The roof of a folding camera quadcopter covers its electronics and battery. In mm: x from the centre line, y aft from mid-body, z up from the ground.

- Hull half-width: 20.6 at y −85.3; 28.3 at −77.5; 31 from −72 to −36; 24.2 to 38; 31 to 80
- Hull edge height: 110.5 at y −73, 112.8 at −66, 114.4 at −50, 115 at −35, 118.5 from −30 to 34, 116.4 at 37, 114.3 at 80
- Six hull posts for 1.7 mm screws: (±18, −78) and (±25, −41.5), tops at 114.3; (±25.5, 68), top at 115.7
- Main board: x ±22.2, y −31 to 45, top at 119.5; a tongue, x ±6, runs on to y 67
- Battery enters from the tail: 30.6 wide, top at 116.9, upper edges bevelled by 2
- Power button at (0, 40): 7 across, its 10.2 foam ring bearing upward at 123.9
- Front propellers pass ahead of y −36, at z 126 near their tips
- Rear motors, when folded, stand beside the waist at y −17 to 6 and z 112 to 124, and come to 25.2 from the centre line
- A satellite antenna under the nose receives through the roof
- 40,000 a year

The antenna rules out metal, and the volume suits moulding, so this is a PC-ABS shell with 1.2 mm walls and 1° of draft. It leaves the mould upward, and its lower edge follows the hull's stepped seam.

The roof is arched, which stiffens it against a gripping hand. It peaks at about z 126.4 near y 16, behind the front propellers, and falls to about 118 at the nose. That leaves the blades about 5 mm.

At the main board's height the waist's inside is 22.9 mm from the centre line, which clears the board by 0.7. The eave stands 0.8 outside the hull there, and 1.8 from about y 26 aft. Ahead of that step it clears the folded rear motors by only 0.2, so this gap must be measured on the first mouldings. The wall is thicker along it, so sink marks need watching.

Six cups reach down to the hull's posts. They sink the screw heads and leave 1.2 mm of plastic under each. A flat seat, 10.6 across, surrounds the 7.4 mm button hole. A rib at y 70 ends 0.3 above the battery and limits how far its tail can lift.

The part in FreeCAD (millimetres):

```python
"""Top shell."""

import math
import FreeCAD as App
import Part
from FreeCAD import Vector

WALL, DRAFT, LEAST_DRAFT = 1.2, 1.0, 0.6
SMALL, LARGE = 1.7, 2.0  # thread-forming screws
PASS = {1.6: 1.8, SMALL: 1.9, LARGE: 2.2}
HEAD_ROOM = {1.6: 3.5, SMALL: 3.5, LARGE: 4.1}
PLAY = 0.2
NOSE_Y = -85.3
TAIL_Y = 80
PLAN_Z = 112
NOSE_X = 20.6
WAIST_X = 24.2
SHOULDER_X = 31
EAVE = 0.9
EAVE_STEP = (26, 1)  # from this y aft the eave stands so much further out
FRONT_END_Y, REAR_START_Y = -36, 38
FRONT_PLAN = [(NOSE_X, NOSE_Y, 1.8), (28.3, -77.5, 3), (SHOULDER_X, -72, 3), (SHOULDER_X, FRONT_END_Y, 2.5)]
REAR_PLAN = [(SHOULDER_X, REAR_START_Y, 2.5), (SHOULDER_X, TAIL_Y, 3.5)]
SEAM = [(-95, 110.5), (-73, 110.5), (-66, 112.8), (-50, 114.4), (FRONT_END_Y + 1, 115), (FRONT_END_Y + 6, 118.5), (REAR_START_Y - 4, 118.5), (REAR_START_Y - 1, 116.4), (95, 113.6)]
RIDGE = [(-90, 117.2, 2.6), (-68, 120.2, 4.2), (-45, 122.6, 5.2), (0, 126, 5.9), (28, 126.2, 6.2), (55, 124.3, 6.2), (85, 121, 6)]  # y, height, fall to the sides
CROWN_X, CROWN_EDGE = 34, 1.3
SHELL_SCREWS = [(18, -78, 114.3), (25, -41.5, 114.3), (25.5, 68, 115.7)]  # x, y, top of the hull's boss
PACK_X = 15.3
PACK_Z = (85.4, 116.9)
PACK_KEY = 2
BAY_X = PACK_X + 0.3
BAY_TOP = PACK_Z[1] + 0.3
POWER_BUTTON_Y = 40
POWER_SEAT_Z = 123.9
BUTTON_D = 7
BUTTON_RIM = 10.2
SIDES = (1, -1)


def slope(degrees):
    return math.tan(math.radians(degrees))


def spot(axis, a, b, h):
    return Vector(*{"X": (h, a, b), "Y": (a, h, b), "Z": (a, b, h)}[axis])


def both(half):
    """An outline from its half at x > 0."""
    return [*half, *((-p[0], *p[1:]) for p in reversed(half))]


def pairs(places):
    return [(side * p[0], p[1]) for p in places for side in SIDES]


def rect(a0, a1, b0, b1, r=0):
    return [(a0, b0, r), (a1, b0, r), (a1, b1, r), (a0, b1, r)]


def outline(points, h, inset=0, axis="Z"):
    """A wire at height h: a polygon of (a, b) or (a, b, corner radius), moved in by inset."""
    flat = [Vector(p[0], p[1], 0) for p in points]
    hand = math.copysign(1, sum(a.cross(b).z for a, b in zip(flat, flat[1:] + flat[:1])))
    corners = []
    for k, point in enumerate(points):
        come = (flat[k] - flat[k - 1]).normalize()
        go = (flat[(k + 1) % len(flat)] - flat[k]).normalize()
        turn = math.atan2(come.cross(go).z, come.dot(go))
        corner = flat[k] + Vector(0, 0, hand).cross(come + go) * (inset / (1 + come.dot(go)))
        if len(point) < 3 or not point[2]:
            corners.append([corner])
            continue
        r = max(point[2] - inset * hand * math.copysign(1, turn), 0.3)
        leg, bulge = r * math.tan(abs(turn) / 2), r / math.cos(turn / 2) - r
        corners.append([corner - come * leg, corner + (go - come).normalize() * bulge, corner + go * leg])
    corners = [[spot(axis, p.x, p.y, h) for p in corner] for corner in corners]
    edges = []
    for corner, following in zip(corners, corners[1:] + corners[:1]):
        if len(corner) == 3:
            edges.append(Part.Arc(*corner).toShape())
        edges.append(Part.LineSegment(corner[-1], following[0]).toShape())
    return Part.Wire(edges)


def pad(points, h0, h1, draft=0, inset=0, axis="Z"):
    """Extrudes an outline from h0 to h1, narrowing by the draft."""
    wire = outline(points, h0, inset, axis)
    if not draft:
        return Part.Face(wire).extrude(spot(axis, 0, 0, h1 - h0))
    return Part.makeLoft([wire, outline(points, h1, inset + slope(draft) * abs(h1 - h0), axis)], True, True)


def peg(place, d, h0, h1, draft=0):
    base, along, length = Vector(place[0], place[1], h0), Vector(0, 0, math.copysign(1, h1 - h0)), abs(h1 - h0)
    if draft:
        return Part.makeCone(d / 2, d / 2 - slope(draft) * length, length, base, along)
    return Part.makeCylinder(d / 2, length, base, along)


def bosses(places, d, h0, h1, draft=0):
    """Round bosses, d across at h0."""
    return Part.makeCompound([peg(place, d, h0, h1, draft) for place in places])


def screw_seats(shape, places, size, outside, seat, through):
    """Counterbores from outside down to the seat, and the clearance holes on from there."""
    shape = shape.cut(bosses(places, HEAD_ROOM[size], seat, outside, -DRAFT))
    return shape.cut(bosses(places, PASS[size], seat, through))


def under_seam():
    return [*SEAM, (SEAM[-1][0], 60), (SEAM[0][0], 60)]


def shell_plan(waist, step=0):
    stepped = [(waist, EAVE_STEP[0] - step, 2), (waist + step, EAVE_STEP[0] + step, 2)] if step else []
    return both([*FRONT_PLAN, (waist, FRONT_END_Y, 1.5), *stepped, (waist + step, REAR_START_Y, 1.5), *REAR_PLAN])


def bay_mouth():
    """The top shell's share of the battery's mouth. Its corners are filled to suit the pack's chamfers."""
    corner = PACK_KEY + 0.5
    return both([(BAY_X + 0.4, 110), (BAY_X + 0.2, BAY_TOP - corner), (BAY_X + 0.2 - corner, BAY_TOP)])


def crown(lower=0):
    """All that lies under the arched roof."""
    sections = []
    for y, z, fall in RIDGE:
        left, top, right = (Vector(x, y, z - lower - fall * bool(x)) for x in (-CROWN_X, 0, CROWN_X))
        sides = Part.makePolygon([right, Vector(CROWN_X, y, 100), Vector(-CROWN_X, y, 100), left])
        sections.append(Part.Wire([Part.Arc(left, top, right).toShape(), *sides.Edges]))
    return Part.makeLoft(sections, True, False, False, 8)


def shell_room(inset):
    room = pad(shell_plan(WAIST_X), 105, 130, DRAFT, inset - slope(DRAFT) * (PLAN_Z - 105))
    return room.common(crown(inset))


def make_top_shell():
    shell = pad(shell_plan(WAIST_X + EAVE, EAVE_STEP[1]), 105, 130, DRAFT, -slope(DRAFT) * (PLAN_Z - 105))
    shell = shell.common(crown())
    roof = max((f for f in shell.Faces if f.CenterOfMass.z > 118), key=lambda f: f.Area)
    shell = shell.makeFillet(CROWN_EDGE, roof.Edges)
    shell = shell.cut(shell_room(WALL))
    shell = shell.cut(pad(under_seam(), -40, 40, axis="X"))
    for x, y, top in SHELL_SCREWS:
        cups = bosses(pairs([(x, y)]), 5.4, top, 128, -DRAFT).common(crown(WALL / 2))
        shell = shell.fuse(cups)
        shell = screw_seats(shell, pairs([(x, y)]), SMALL, 130, top + WALL, top - 1)
    shell = shell.cut(pad(bay_mouth(), TAIL_Y - 3, TAIL_Y + 1, axis="Y"))
    # Opening of the power button, and a rib over the battery's tail
    shell = shell.fuse(peg((0, POWER_BUTTON_Y), BUTTON_RIM + 0.4, POWER_SEAT_Z, POWER_SEAT_Z + 0.9))
    shell = shell.cut(peg((0, POWER_BUTTON_Y), BUTTON_D + 2 * PLAY, 115, 130))
    rib = pad(rect(-12, 12, 70, 71), BAY_TOP, 128, -LEAST_DRAFT).common(crown(WALL / 2))
    return shell.fuse(rib).removeSplitter()


result = make_top_shell()
Part.show(result)
```
